A signal tower's foot is screwed to a flat machine panel, and this seal goes between them. The panel has a central cable hole of up to 30 mm. Four M4 screws pass through on a 54 mm circle. The foot is 70 mm across and touches the seal with its outer rim, with radial ribs, with four screw bosses of 7.9 mm, and with a ring from 37.4 to 40.6 mm diameter, which must keep water from the cable hole. The installer lays the seal in place by hand, and it has to reach IP66 on ordinary painted sheet metal at -30 to +60 °C. Plan for 20,000 a year.

EPDM sheet, 1 mm thick, stands up to washdown and cold, and can take up small unevenness in the paint. A steel-rule die cuts the outline and all holes in one stroke.

The outside matches the foot at 70 mm, so nothing sticks out and the rim rests on rubber all round. The opening is 35 mm. It clears the 30 mm cable hole and still reaches 1.2 mm inside the foot's ring, so that ring always presses on rubber.

The screw holes are 5.5 mm on the 54 mm circle. An M4 screw passes without dragging the rubber, and each boss still bears on 1.2 mm of it all round. That stops water from under the foot, but not water that runs down the screws from above: the holes leave 0.75 mm open round each screw, bare heads don't seal, and the panel's screw holes lead into the machine. By itself the seal would therefore miss IP66. So four rubber-faced M4 sealing washers are packed with each seal, 80,000 a year, and the installer puts one under each head, rubber down, to close that path. They are at most 9 mm across, to fit the foot's 9.5 mm screw seats. The narrowest web, from a screw hole to the outer edge, is 5.25 mm, enough to cut cleanly and to handle.

CAD program (CadQuery, mm):

```python
"""Gasket."""

import cadquery as cq

FOOT_R = 35
BOLT_R = 27
GASKET_T, GASKET_BORE, GASKET_HOLE = 1, 35, 5.5  # the holes clear M4 screws; sealing washers under the heads keep water out

result = (
    cq.Workplane("XY")
    .circle(FOOT_R)
    .circle(GASKET_BORE / 2)
    .polarArray(BOLT_R, 0, 360, 4)
    .circle(GASKET_HOLE / 2)
    .extrude(GASKET_T)
)
```
